This foot carries a drone's sensor mast on the hub's roof, over the opening to the flight controller, which it must also close. Origin on top of the roof, at the hub's centre; z up, mm.

- Mast: upright tube, 20 outside, its lower end at z = 4, with a 3.4 cross hole along x at z = 35.
- Opening in the roof: 112 along x, 76 along y, corners of 12 radius.
- A foam seal, 7 wide, runs round it 1 outside its edge, and is 1 thick when squeezed.
- Four posts with M3 threads stand under the roof at (±76.2, ±44).
- A knock of 50 N sideways on the mast's top, at z = 222. The thin roof must not carry it.
- Disinfectant mist; taken off for service.
- 50 a year.

Hatch and mast foot are one piece, so a single set of four screws opens the controller's bay. Printing in nylon powder makes plate, socket and ribs together, without a mould.

The knock goes to the posts, not into the roof. Four ribs, 4 mm thick, run from the socket to pads over the posts and reach 28 mm above the roof at the socket. Only the pads touch the roof, and they are clamped onto the posts.

The socket is 26 mm outside and takes 38 mm of the mast. At its cross screw, 50 N × 187 mm gives about 10 MPa, well within nylon's strength. Its floor is closed, so that water in the mast can't reach the bay.

The plate is 4 mm thick and overlaps the opening by 9 mm. It stands 1 mm over the roof, which squeezes the foam, 1.5 mm thick when free, by 0.5 mm.

Its long sides set the thickness. Closed-cell foam pushes back with about 0.03 MPa, or 0.2 N per mm of seal. Midway between the ribs, 29.5 mm out from the socket, that bends a strip of the plate by 0.2 × 29.5³ / (3 × 1,700 × 4³ / 12) = 0.2 mm, so the seal keeps about 0.3 mm of its squeeze there. The same push would bend a 1.5 mm plate by 3.6 mm; the seal would lose most of its squeeze, and mist could get in.

The part in build123d (millimetres):

```python
"""Mast foot."""

import math
from build123d import *

CLEAR = {2: 2.4, 2.5: 2.9, 3: 3.4, 4: 4.5, 5: 5.3}
LEAD_IN = 0.5
ARMS = 6
POST_R = 88
HATCH = (112, 76)
HATCH_LAND = 9
HATCH_T = 4  # stiff enough to squeeze the seal between the ribs
HATCH_GAP = 1
PRINT_PLAY = 0.4
MAST_D = 20
MAST_PINS = (31, 17)
MAST_FOOT_D, MAST_FOOT_H, MAST_RIB, MAST_RIB_H, MAST_PAD_D = 26, 42, 4, 28, 11
UP = (Align.CENTER, Align.CENTER, Align.MIN)
DOWN = (Align.CENTER, Align.CENTER, Align.MAX)


def polar(r, angle):
    return r * math.cos(math.radians(angle)), r * math.sin(math.radians(angle))


def facing(at, way):
    """A location whose z axis points that way."""
    return Plane(at, z_dir=way).location


def bore(d, depth):
    """A plain hole that runs down from each location."""
    Cylinder(d / 2, depth, align=DOWN, mode=Mode.SUBTRACT)


def socket(d, depth):
    """A bore with a lead-in chamfer, which runs down from each location."""
    bore(d, depth)
    Cone(d / 2, d / 2 + LEAD_IN, LEAD_IN, align=DOWN, mode=Mode.SUBTRACT)


ARM_ANGLES = [360 / ARMS * k for k in range(ARMS)]
COVER_ANGLES = [a + 180 / ARMS for a in ARM_ANGLES]
POST_HOLES = [polar(POST_R, a) for a in COVER_ANGLES]
MAST_POSTS = [k for k, (x, _) in enumerate(POST_HOLES) if abs(x) > 1]  # the four that carry the mast's foot
MAST_HOLES = [POST_HOLES[k] for k in MAST_POSTS]


def hatch_outline(margin):
    with BuildSketch() as outline:
        RectangleRounded(HATCH[0] + 2 * margin, HATCH[1] + 2 * margin, 12 + margin)
    return outline.sketch


SPOT_D = 8
MAST_SEAT, MAST_FLAT = 4, MAST_FOOT_D / 2 - 0.6

with BuildPart() as foot:
    Cylinder(MAST_FOOT_D / 2, MAST_FOOT_H, align=UP)
    for k in MAST_POSTS:
        with BuildSketch(Plane.XZ.rotated((0, 0, COVER_ANGLES[k]))):
            Polygon((0, 0), (POST_R, 0), (POST_R, MAST_SEAT), (POST_R - 4, MAST_SEAT), (POST_R - 4, 2 * MAST_SEAT), (MAST_FOOT_D / 2, MAST_RIB_H), (0, MAST_RIB_H),
                    align=None)
        extrude(amount=MAST_RIB / 2, both=True)
    extrude(hatch_outline(HATCH_LAND), HATCH_GAP + HATCH_T)
    Box(2 * POST_R, 2 * POST_R, HATCH_GAP, align=UP, mode=Mode.SUBTRACT)  # room for the seal
    with Locations(*MAST_HOLES):
        Cylinder(MAST_PAD_D / 2, MAST_SEAT, align=UP)
    with Locations((0, 0, MAST_FOOT_H)):
        socket(MAST_D + PRINT_PLAY, MAST_FOOT_H - MAST_SEAT)
    with Locations(*[(x, y, MAST_SEAT) for x, y in MAST_HOLES]):
        bore(CLEAR[3], MAST_SEAT)
    with Locations(*[facing((side * (MAST_FLAT + 1), 0, MAST_SEAT + MAST_PINS[0]), (side, 0, 0)) for side in (1, -1)]):
        bore(SPOT_D, 1)
        bore(CLEAR[3], MAST_FLAT)

result = foot.part
```
